Needed: a cover that keeps fingers out of the place where a lift belt runs onto its drive pulley. 300 a year, indoors, removable for belt changes.

From the pulley's axis and the face of the plate behind it:
- The pulley is 52 mm across its flanges, 2.5 to 29.5 mm off the plate. Its shaft ends at 30 mm.
- Two belt strands, 15 mm wide and centred 20 mm off the plate, rise vertically. Their toothed faces are 23.3 mm either side of the axis, with teeth 2.1 mm high, and their backs 25 mm.
- The plate has two M4 threads 42 mm to the left, 25 mm above and below the axis. A sensor's nut begins at 52 mm. The gearbox's four M5 screw heads, 8.5 mm across and 5 mm high, stand on the plate 24.75 mm to either side of the axis, 24.75 mm above and below it.
- The deck lies 45 mm below. Overhead, moving parts come down to 90 mm above the axis; in front, from 38 mm off the plate, the carriage comes down to 10 mm above it; a cable chain moves past 42 mm to the right.
- It only has to stand a push by hand.

Both strands leave upwards, so a closed box is impossible; the gap between them is where a finger would go in. The guard therefore has a front, two sides and a narrow lid that reaches back between the strands.

The lid is 40 mm wide, which leaves 1.2 mm to the tips of the belt's teeth. The front stands 34 mm off the plate and clears the shaft's end by 2.8 mm. Both sides pass the pulley's flanges by 1.8 mm. Below, the sheet ends 2 mm above the deck.

ISO 13857 sets the place of both sides. The right side reaches to 3 mm off the plate; if it ended at 7 mm, clear of the gearbox's screw heads, it would leave a slot under 10 mm from the nip, where 20 mm is asked for. The left side stands as close in as the right; 3 mm further out, clear of the heads, it would leave the top behind its strand open by 10.8 x 12.5 mm, about 25 mm above the nip instead of 100 mm. As it is, the top is open by 7.8 x 12.5 mm behind each strand, for which 20 mm is enough. Both sides therefore have notches for the screw heads, 10 mm high and open to 7 mm off the plate, on the left cut through the foot's bend as well. The heads fill them but for gaps of about 2 mm.

All fixing is on the left, so that side folds outward into a foot with two holes. It stops at 50 mm, short of the sensor's nut. Two screws then free the whole guard.

One blank of 1.2 mm DC01, laser-cut and folded, is stiff enough for a push by hand and needs no welding. Powder coat protects it.

CAD program (FreeCAD, mm):

```python
"""Pulley guard. Covers the drive pulley; its lid reaches in between the belt's strands. Its foot bears on the plate at x = 0, and the pulley's axis is the x axis: -x points off the plate, y to the left, z up."""

import math
import FreeCAD as App
import Part
from FreeCAD import Vector

X = Vector(1, 0, 0)
Y = Vector(0, 1, 0)
Z = Vector(0, 0, 1)
BOTH = (-1, 1)
CLEAR = {3: 3.4, 4: 4.5, 5: 5.5, 6: 6.6, 8: 9}  # ISO 273 medium
SHEET = 1.2
BELT_PITCH = 5
BELT_LINE = 0.57
SCAN_TEETH = 30
NIP_GUARD, NIP_FOOT, NIP_SCREWS = ((-29, 29), (-43, 40), 34), 50, (42, 50)  # from the pulley's axis and the plate: across, up, out
NIP_GAP, NIP_NOTCHES = 3, (49.5, 10, 7)  # right side to plate; notches for the gearbox's screw heads: spread, height, reach off the plate


def pair(at, way, spread):
    return [at + way * (s * spread / 2) for s in BOTH]


def holes(spots, way, d, depth):
    return [Part.makeCylinder(d / 2, depth, p, way) for p in spots]


def shape(corners):
    """A face in XY through corners (point, radius); radius 0 leaves the corner sharp."""
    bends = []
    for i, (p, r) in enumerate(corners):
        if r == 0:
            bends.append((p,))
            continue
        a = (corners[i - 1][0] - p).normalize()
        b = (corners[(i + 1) % len(corners)][0] - p).normalize()
        half = a.getAngle(b) / 2
        start, end = p + a * (r / math.tan(half)), p + b * (r / math.tan(half))
        middle = p + (a + b).normalize() * (r / math.sin(half) - r)
        bends.append((start, middle, end))
    edges = []
    for i, bend in enumerate(bends):
        edges.append(Part.LineSegment(bends[i - 1][-1], bend[0]).toShape())
        if len(bend) == 3:
            edges.append(Part.Arc(*bend).toShape())
    return Part.Face(Part.Wire(edges))


def folded(place, line, t, width):
    """Bent sheet of inside radius t: one face follows the line, and the thickness lies to its left."""
    face = [Vector(u, v, 0) for u, v in line]
    left = [Z.cross(b - a).normalize() for a, b in zip(face, face[1:])]
    near, far = [], []
    for p, m, n in zip(face, [left[0], *left], [*left, left[-1]]):
        q, turn = p + (m + n) * (t / (1 + m.dot(n))), m.cross(n).z
        radii = (2 * t, t) if turn > 0 else (t, 2 * t) if turn < 0 else (0, 0)
        near.append((p, radii[0]))
        far.append((q, radii[1]))
    sheet = shape(near + far[::-1]).extrude(Z * width)
    return sheet.transformed(place.toMatrix())


def pulley_r(teeth):
    return teeth * BELT_PITCH / (2 * math.pi) - BELT_LINE


(y0, y1), (z0, z1), out = NIP_GUARD
lid, corner = math.floor(pulley_r(SCAN_TEETH)) - 3, 2 * SHEET + 0.6

sides = folded(
    App.Placement(Vector(0, 0, z0), App.Rotation()),
    [(-SHEET, NIP_FOOT), (-SHEET, y1), (-out, y1), (-out, y0), (-NIP_GAP, y0)],
    SHEET,
    z1 - z0 - corner,
)
top = folded(
    App.Placement(Vector(0, lid, 0), App.Rotation(X, 90)),
    [(-4, z1), (-out, z1), (-out, 0)],
    SHEET,
    2 * lid,
)
guard = sides.fuse(top).removeSplitter()

cuts = holes(pair(Y * NIP_SCREWS[0], Z, NIP_SCREWS[1]), -X, CLEAR[4], SHEET)
spread, high, reach = NIP_NOTCHES
for s in BOTH:  # each cut notches both sides, and the foot's bend
    cuts.append(Part.makeBox(reach + 1, y1 - y0 + 3, high, Vector(-reach, y0 - 1, (s * spread - high) / 2)))

result = guard.cut(cuts).removeSplitter()
Part.show(result)
```
